On our rebar bender the bar is bent round a loose former that sits on a fixed post. We need the piece that keeps the former on when the tool is tipped over.

Take the centre of the post's top as datum. The top is flat, 34 x 28 mm with round ends, and has an M8 thread for a cap screw with a 13 mm head. The former's eye is 34.3 x 28.3 mm, and its upper face lies 0.2 mm below the post's top. The former must stay free to float.

Bar is laid in from above against the former's small end, which reaches 21 mm from the centre along the post's long axis. Nothing may stick out past it there. The bar's top stays 5.2 mm below the post's top.

The load is the former's weight, under 0.5 kg, and knocks. Users remove the piece on site to turn the former. 3,000 a year.

A plain disc does this job, and being round it fits whichever way it is put back.

Its diameter is 40 mm. At 42 mm it would end level with the former's small end only while both sit centred. The 9 mm hole lets the cap sit 0.5 mm off centre on the M8 screw, and the former floats 0.15 mm on the post, so a 42 mm cap could stick out 0.65 mm into the opening for the bar. The 40 mm cap's edge stays at least 0.35 mm behind the small end. It still covers the ends of the eye by almost 3 mm. At the former's flanks it overhangs slightly, but it is above the bar there.

The cap seats on the post and not on the former, so the screw can be tightened fully while the 0.2 mm of float remains. A 9 mm hole clears the M8 screw and leaves a 2 mm ring under its head.

The load is small, so 3 mm mild steel S235 is enough. It is cut by laser, which needs no tool, then tumbled to take off the sharp edges that a user would handle, and blackened.

CAD program (OpenSCAD, mm):

```openscad
// Former cap.

$fn = 96;

CAP_D = 40;  // stays behind the former's small end, even off centre
CAP_T = 3;

eps = 0.01;

module make_ring(bore, outside, length) {
    difference() {
        cylinder(d = outside, h = length);
        if (bore > 0)
            translate([0, 0, -eps])
                cylinder(d = bore, h = length + 2 * eps);
    }
}

make_ring(9, CAP_D, CAP_T);
```
